Chips and coolant must be kept out of the centre of a six-jaw lathe chuck by a part that an operator can lift off forwards with the sliding jaws still in place. Measured from the chuck's front face, it lies in a recess 110 mm across and 33.5 mm deep, with six M6 threads in the floor at radius 47.5 mm, midway between jaws spaced at 60°; each jaw has a 30.96 mm wide neck that comes in to radius 42.5 mm, and below it a tongue, 34 mm wide beside the threads, whose top is 18.02 mm deep. A plunger nose 44 mm across comes up to 19 mm deep, the middle must open for a plug with an M52 x 1.5 thread and a head 60 mm across and 5 mm thick, and 300 a year are wanted.

The jaws and their tongues leave only the gaps between them for support. So the cover is a disc on six 11 mm feet, each placed over a fixing thread and drilled for its screw. It is turned and milled in one piece from C45, and nickel-plated against coolant.

The disc is 17.8 mm thick, so its underside clears the tongues by 0.2 mm and the plunger nose by 1.2 mm. The tongues then close the notches from below. This holds back chips, but the gaps aren't sealed: coolant can still seep through them, so the need to keep it out isn't met. The cover must get a rubber seal under the disc that bears on the tongues and the recess wall, with the disc thinned to make room for it, and be tried under coolant with the jaws moving. Until then the chuck must be greased regularly, which only replaces the grease that coolant washes out.

The six notches are 31.6 mm wide, which leaves 0.3 mm each side of the jaw neck, and reach in to radius 42 mm. They run right through and are open at the rim, so the cover lifts straight off past the jaws and the notches can be milled from outside.

Counterbores 5 mm deep sink the heads of M6 button-head screws, which are 3.3 mm high; a cap screw's 6 mm head would stand 1 mm proud. The mouth is 60.5 mm across, to take the plug's head flush.

The part in CadQuery (millimetres):

```python
"""Cover. It stands on six feet between the jaws' tongues; its notches go right through, so it lifts off past the jaws."""

from math import cos, radians, sin
import cadquery as cq

JAWS = [60 * i for i in range(6)]
BREAK = 0.5
COVER_D, COVER_GAP, NOTCH_AT, NOTCH_W = 110, 0.1, 42, 31.6
COVER_SCREW_AT = 47.5
M6_CLEAR = 6.4
M6_CB = 11
M6_CB_DEPTH = 5
PLUG_D = 60
PLUG_HEAD = 5
PLUG_GAP = 0.25
PLUG_THREAD = 52
COVER_H, COVER_T, FOOT_D = 33.5, 17.8, 11


def polar(radius, angle):
    return radius * cos(radians(angle)), radius * sin(radians(angle))


COVER_SCREWS = [polar(COVER_SCREW_AT, a + 30) for a in JAWS]


def turned(outline):
    """Revolves an outline of (radius, z) about z."""
    return cq.Workplane("XZ").polyline(outline).close().revolve(360, (0, 0, 0), (0, 1, 0))


rim, mouth = COVER_D / 2 - COVER_GAP, PLUG_D / 2 + PLUG_GAP
cover = turned([(mouth, 0), (mouth, -PLUG_HEAD), (PLUG_THREAD / 2, -PLUG_HEAD), (PLUG_THREAD / 2, -COVER_T),
                (rim - BREAK, -COVER_T), (rim, BREAK - COVER_T), (rim, -BREAK), (rim - BREAK, 0)])

notches = (
    cq.Workplane("XY")
    .polarArray(COVER_D / 2, 0, 360, len(JAWS))
    .rect(COVER_D - 2 * NOTCH_AT, NOTCH_W)
    .extrude(-COVER_T)
)
feet = (
    cq.Workplane("XY", origin=(0, 0, -COVER_H))
    .pushPoints(COVER_SCREWS)
    .circle(FOOT_D / 2)
    .extrude(COVER_H - COVER_T)
)

cover = (
    cover.cut(notches)
    .union(feet)
    .copyWorkplane(cq.Workplane("XY"))
    .pushPoints(COVER_SCREWS)
    .cboreHole(M6_CLEAR, M6_CB, M6_CB_DEPTH)
)

result = cover
```
